- Needed: 720 a year, twelve to a machine.
- Purpose: a fixing point for the removable sheet panels that close the sides and rear of a cabinet's lower frame. Each panel has four.
- Post: the tab joins the flat face of a steel post that runs inward from the panel. That face is at least 40 wide, with its edges rounded to 4. Its first 28 mm in from the frame's outside are free; there the washer of an earth stud begins, on one post, level with the tab.
- Panel: 1.5 mm sheet, flush with the outside of the frame, so the tab's seat lies 1.5 inside it. The panel's edge ends 2 short of the post.
- Screw: M4 x 8, put in from outside, 15 from the post's face. Nobody can reach behind it to hold a nut.
- Load: a quarter of a 6 kg panel, and a 50 N pull outward at one screw.
- Panels come off for service several times a year.

The tab needs one face behind the panel and another along the post, which is what a piece of angle offers. I saw it from S235 angle, 25 x 25 x 3, in lengths of 40. It welds to the post and is coated with the frame.

One leg lies along the post for the weld. It ends 1.5 + 25 = 26.5 in from the frame's outside, 1.5 short of the earth stud's washer, so the weld runs across the leg's two ends and not along that edge. The other stands out 25 behind the panel and has a tapped M4 hole 15 from the post, which leaves 10 to the free edge. In 3 mm of steel the thread has about four turns, so the panel can be screwed on from outside without a loose nut.

A 50 N pull acts 12 from the inner face of the welded leg: 50 x 12 = 600 N mm. The leg's section modulus is 40 x 3² / 6 = 60 mm³, so it sees 10 MPa.

The hole is at mid-length, so the same tab turned over serves left and right.

The model, in OpenSCAD:

```openscad
// Panel tab.

$fn = 96;

eps = 0.01;

TAB = [25, 3, 40];
TAB_HOLE = 15;

leg = TAB[0];
wall = TAB[1];
length = TAB[2];

module tab() {
    difference() {
        linear_extrude(height = length, center = true)
            polygon([[0, 0], [leg, 0], [leg, wall], [wall, wall], [wall, leg], [0, leg]]);
        translate([TAB_HOLE, wall + eps, 0])
            rotate([90, 0, 0])
                cylinder(d = 4, h = wall + 2 * eps);
    }
}

tab();
```
